Cold thermoelectric elements draw water out of humid air, so they sit in a closed chamber on top of a heat sink. This part seals the chamber's wall to the sink. The wall is a moulded frame whose foot is a ring 88.6 x 132.6 mm inside and 93.5 x 137.5 mm outside. It surrounds a milled pedestal of 86 x 130 mm that rises from the flat face of the extruded sink. Foot and face come to rest 2.4 mm apart, pressed together by a cover above. The sink may reach 98 °C before a fuse cuts the power, and the seal must stay springy for years. 800 a year.

The foot is moulded and the sink is extruded, so neither is truly flat, and the seal has to follow both under light pressure. Closed-cell silicone sponge does that, takes the sink's heat and stops drips and moving air. Water vapour still diffuses slowly through silicone, so the gasket keeps most of the damp out but not all, and the elements are bought with their own edges sealed.

I use 3 mm sheet. Squeezed to 2.4 mm it is compressed by 20%, which leaves room for uneven faces without loading the frame much.

The opening is 87 x 131 mm, 0.5 mm clear of the pedestal on each side, so the pedestal also locates the gasket. The outside is 95.2 x 139.2 mm. That makes a band 4.1 mm wide, which reaches about 0.8 mm past the wall's foot both inside and outside, so a slightly shifted frame still lands fully on it.

A flat frame with rounded corners is cut from sheet with a rule die, which is cheap at this volume and needs no mould.

The model, in build123d:

```python
"""Sink gasket."""

from build123d import *

PEDESTAL = (86, 130)
GASKET_T = 3
RETAINER_ROOM = (PEDESTAL[0] + 1.2, PEDESTAL[1] + 1.2)
RETAINER_WALL = 3
RETAINER = [side + 2 * RETAINER_WALL for side in RETAINER_ROOM]


def gasket(outer, inner, radii, t):
    with BuildPart() as frame:
        with BuildSketch():
            RectangleRounded(*outer, radii[0])
            RectangleRounded(*inner, radii[1], mode=Mode.SUBTRACT)
        extrude(amount=t)
    return frame.part


SINK_GASKET = ([side + 2 for side in RETAINER], [side + 1 for side in PEDESTAL], (5, 1.2), GASKET_T)

result = gasket(*SINK_GASKET)
```
